In a syringe pump this screw draws a carriage along by an M6 x 1 half nut, 12 mm long. Distances run from the inner face of the left ball bearing, which is 4 x 13 x 5 mm. The nut's centre travels from 41 to 131. The right bearing, the same size, starts at 139. Outside the left bearing sits a gear, 10 mm long with a 4.02 mm bore, then an M4 nut 2.2 mm thick that clamps gear and bearing ring. The gear's M3 set screw is 8.5 mm outside the datum. The nut pulls the screw away from the gear with up to 90 N, and a spring presses it sideways with 42 N, backed by a 6.03 mm bush 11 mm from the nut's centre. It is greased, may be splashed, and is needed 300 times a year.

Only the left bearing should fix the screw, so that the right end can grow with heat. I make a shoulder at the left bearing and clamp ring and gear against it. The right journal is 3.97 mm, loose by 0.03 in its bearing, and the thread ends 1 mm short of that bearing.

The material is 304 stainless because splashes get in. The M6 x 1 thread is rolled along the bar, and the journals are then turned with the thread held in soft jaws. The thread is 138 mm long, one more than the nut's far end reaches. The 4 mm tail is 18 mm long: 5 for the bearing, 10 for the gear and the rest for the nut. At 90 N the M4 thread sees 90 / 8.8 = 10 MPa. A flat 0.4 deep and 5 long takes the set screw, so that its burr cannot jam the gear's bore.

CAD program (build123d, mm):

```python
"""Lead screw. M6 x 1, with an M4 tail for the nut that clamps wheel and thrust bearing."""

from build123d import *

SCREW_D = 6
JOURNAL_D = 4
TIP_D = 3.97
BEARING_W = 5
DRIVE_X = 75
WHEEL_L = 10
GRUB_AT = 6.5
WHEEL_X, SHOULDER_X = DRIVE_X - WHEEL_L, DRIVE_X + BEARING_W
THREAD_L = 138
TAIL_L = 18
TIP_L = 6.5
FLAT_W = 5
FLAT_DEEP = 0.4
BEVEL = 0.3
UP = (Align.CENTER, Align.CENTER, Align.MIN)


def pin(d, length, bevel=BEVEL):
    with BuildPart() as piece:
        Cylinder(d / 2, length, align=UP)
        chamfer(piece.edges().filter_by(GeomType.CIRCLE), bevel)
    return piece.part


FLAT_AT = GRUB_AT + WHEEL_X - SHOULDER_X

with BuildPart() as screw:
    add(pin(SCREW_D, THREAD_L))
    with Locations((0, 0, -TAIL_L)):
        add(pin(JOURNAL_D, TAIL_L + BEVEL))
    add(pin(TIP_D, THREAD_L + TIP_L))
    with Locations((JOURNAL_D / 2, 0, FLAT_AT)):
        Box(2 * FLAT_DEEP, JOURNAL_D, FLAT_W, mode=Mode.SUBTRACT)

result = screw.part
```
